Live winding heads, pins and solder joints lie close to an earthed metal shield in a 230 V motor. Put solid insulation between them. Datum: the stack's rear face and the axis; angle 0 is the connector side, and angles run anticlockwise seen from the rear.

**Inside:** an insulating frame 47.5 mm across; coil heads up to 5.1 high within radius 17.8 and 6.1 further out; a circuit ring, 47 outside and 36.2 inside, pins to 8.6.

**Outside:** the shield's cavity, 50 mm wide, narrowing 2 degrees a side from 0.2 behind the datum; its hub, 33 mm across, ends at 6.3; its ribs end at 10.5.

**Through it:** a 28.1 mm rotor; leads of 1.5 at radius 22.3 and -40, 0 and 40 degrees; a sensor pair, 1.7 wide, at 20 degrees.

The frame has a gate mark on its rim at 0 degrees, about 2 wide and 0.9 high. Expect winding heat and varnish. 5,000 a year.

The gap between winding and shield is narrow and stepped, so the cap follows it as a thin shell with a 0.9 wall. Glass-filled flame-retardant PBT takes the heat and varnish and moulds at that thickness.

The outside is 49.5 at the mouth and 10 high, 0.5 short of the shield's ribs. The roof's underside is at 9.1, which clears the pins by 0.5. Round the hub the roof drops into a well 33.8 wide, whose floor tops out at 6.05. That passes 0.25 under the hub. The floor is thinner than the wall, 0.6: at 0.9 its underside would lie at 5.15, only 0.05 over the inner coil heads. Wound coils vary by more than that, and a proud one would hold the cap off the stack. At 0.6 the underside is at 5.45, which leaves 0.35 over the coils. The floor is only 2.4 wide, so it still fills, and 0.6 of solid PBT is ample insulation for 230 V.

A 29 mm hole lets the rotor through. Four 1.9 holes in the roof guide the leads. A notch 4.5 wide and 1.6 high in the rim straddles the frame's gate mark, so the cap sits flat on the stack; the frame's own rim closes it from inside.

The walls lean 1 degree, so core and cap part along the axis.

The model, in OpenSCAD:

```openscad
// Ring cap. Solid insulation between the rear shield and the end windings, pins and solder joints; z = 0 lies on the stack.

$fn = 96;
eps = 0.01;

DRAFT = 1;
CORE_DRAFT = 2;
BORE_D = 29;
RING_CAP_OD = 49.5;
RING_CAP_H = 10;
RING_CAP_WALL = 0.9;
RING_CAP_R = 1.2;
RING_CAP_HOLE = 1.9;
// round the rear shield's hub; the floor is thin to clear the coils' heads
RING_CAP_WELL_D = 33.8;
RING_CAP_WELL_Z = 6.05;
RING_CAP_WELL_T = 0.6;
// in the ring cap's rim, over the rear end frame's gate
GATE_NOTCH_W = 4.5;
GATE_NOTCH_H = 1.6;
GATE_NOTCH_R = 0.4;
LEAD_R = 22.3;
PHASE_ANGLES = [-40, 0, 40];  // U, V, W
SENSOR_ANGLE = 20;

function slope(length, angle) = length * tan(angle);

module round_outer(r) {
    offset(r = r) offset(delta = -r) children();
}

module round_inner(r) {
    offset(r = -r) offset(delta = r) children();
}

// Half section with a well in its top; it runs on below z = 0, so that the rim stays sharp there.
module section(rim, well, top, step, r) {
    below = 2 * RING_CAP_R;
    round_outer(r)
        polygon([
            [0, -below],
            [rim + slope(below, DRAFT), -below],
            [rim - slope(top, DRAFT), top],
            [well + slope(top - step, DRAFT), top],
            [well, step],
            [0, step]
        ]);
}

// What the cap covers: the end frame, the coils' heads and the interconnect ring.
module ring_cap_room() {
    section(RING_CAP_OD / 2 - RING_CAP_WALL, RING_CAP_WELL_D / 2 + RING_CAP_WALL,
            RING_CAP_H - RING_CAP_WALL, RING_CAP_WELL_Z - RING_CAP_WELL_T,
            RING_CAP_R - RING_CAP_WALL);
}

// Room for the vestige of the rear end frame's gate; the frame's rim shuts it from inside.
module gate_notch() {
    below = 2 * GATE_NOTCH_R;
    bottom = GATE_NOTCH_W / 2 + slope(below, 2 * CORE_DRAFT);
    top = GATE_NOTCH_W / 2 - slope(GATE_NOTCH_H, 2 * CORE_DRAFT);
    translate([RING_CAP_OD / 2 - GATE_NOTCH_W / 2, 0, 0])
        rotate([90, 0, 90])
            linear_extrude(GATE_NOTCH_W)
                round_outer(GATE_NOTCH_R)
                    polygon([[-bottom, -below], [bottom, -below], [top, GATE_NOTCH_H], [-top, GATE_NOTCH_H]]);
}

module lead_hole() {
    translate([0, 0, RING_CAP_H - RING_CAP_WALL - eps])
        cylinder(h = RING_CAP_WALL + 2 * eps,
                 r1 = RING_CAP_HOLE / 2 - slope(RING_CAP_WALL + eps, CORE_DRAFT),
                 r2 = RING_CAP_HOLE / 2 + slope(eps, CORE_DRAFT));
}

module shell() {
    rotate_extrude($fn = 180)
        intersection() {
            difference() {
                round_inner(RING_CAP_R - RING_CAP_WALL, $fn = 48)
                    section(RING_CAP_OD / 2, RING_CAP_WELL_D / 2, RING_CAP_H, RING_CAP_WELL_Z, RING_CAP_R, $fn = 48);
                ring_cap_room($fn = 48);
            }
            translate([BORE_D / 2, 0]) square(RING_CAP_OD);
        }
}

difference() {
    shell();
    gate_notch();
    for (angle = concat(PHASE_ANGLES, [SENSOR_ANGLE]))
        rotate([0, 0, angle]) translate([LEAD_R, 0, 0]) lead_hole();
}
```
